Four hundred of these are needed a year, four to each mowing robot. The part sits on the outside of a wheel, covers the end of its shaft and keeps the wheel from sliding off.

- The wheel's flat disc is 3 mm thick with a 10.3 mm centre hole. It lies on a 34 mm hub that has four M4 threads on a 22 mm circle.
- The shaft has an M4 thread in its end, which lies 0.5 mm below the disc's outer face.
- Button-head screws, 7.6 mm across the head, are used throughout.
- The wheel's nuts begin 35 mm from the axis.
- Outward pull on the wheel: up to 180 N.
- Mud, stones and scrapes against vine trunks.

A flat washer with five holes does both jobs. Four M4 screws clamp it and the disc to the hub. A fifth, in the middle, pulls it towards the shaft, and since the shaft ends 0.5 mm below the disc, the pull always lands on the hub.

The centre screw's head is 7.6 mm wide over a 10.3 mm hole, so the sheet bridges only 1.35 mm all round. With 1.9 mm of thickness, 180 N shears π × 7.6 × 1.9 = 45 mm², about 4 MPa.

The diameter is 33 mm. It reaches 1.7 mm past the outer screw heads and stays well inside the wheel nuts. The part scrapes along trunks, where a coating would wear off, so I take 304 stainless, laser-cut and tumbled to take off the sharp edges.

CAD program (CadQuery, mm):

```python
"""Hub cap."""

import cadquery as cq

CAP_D = 33
CAP_T = 1.9

result = (
    cq.Workplane("XY")
    .circle(CAP_D / 2)
    .extrude(CAP_T)
    .faces(">Z")
    .workplane(origin=(0, 0, CAP_T))
    .hole(2 * 2.25)
    .faces(">Z")
    .workplane(origin=(0, 0, CAP_T))
    .polarArray(22 / 2, 45, 360, 4)
    .hole(2 * 2.25)
)
```
